A locating station on a gripper is a stack: an outer plate, a 50 mm spacer and, behind them, this part, which receives the screws that hold the stack together.

Zero is the upper screw, x towards the gripper's middle, z up.

- Two M8 screws, at (0, 0) and (0, −30), arrive through the plate and spacer and project 15 mm. Each is tightened to about 20 kN.
- There is no room to hold loose nuts with a wrench.
- A hanger bar lies on the same face of the spacer. Its near edge is 25 to 28 mm from the screws, and it ends 42 mm below zero.
- The spacer's face extends from −52 to 68 mm in x and from 18 mm above to 92 mm below zero.
- Dowels take the side loads. 1,500 a year.

One plate with two threads replaces two nuts and cannot turn, so the screws are tightened from the front alone. It is 15 mm thick, which uses the whole projecting length and leaves the screw ends flush. Spread over the thread's cylinder, the load is 20,000 / (π × 8 × 15) = 53 MPa, which S235 bears.

Beside the hanger the edge is 17 to 19 mm from the screws, and stays some 8 mm clear of the bar. Below the bar's end the outline turns and runs on as a toe, passing at least 4 mm beneath it. The outer edge and the top are each 16 mm from the upper screw.

The blank is laser-cut, with corners of 3 mm, then tapped and blackened. The threads are its only machining.

The model, in CadQuery:

```python
"""Nut block. The upper screw, the brief's zero, is at (-388, -338) here; y is the brief's z, and the face at z = 0 lies on the spacer."""

import cadquery as cq

BLADE_T = 15
SPACER_SCREWS = [(-388, -338), (-388, -368)]
NUT_BLOCK = [(-404, -322), (-404, -392), (-330, -430), (-310, -420), (-316, -388), (-368, -384), (-372, -322)]

result = (
    cq.Workplane("XY")
    .polyline(NUT_BLOCK)
    .close()
    .extrude(BLADE_T)
    .edges("|Z")
    .fillet(3)
    .faces(">Z")
    .workplane(origin=(0, 0, 0))
    .pushPoints(SPACER_SCREWS)
    .hole(8)  # tapped through
)
```
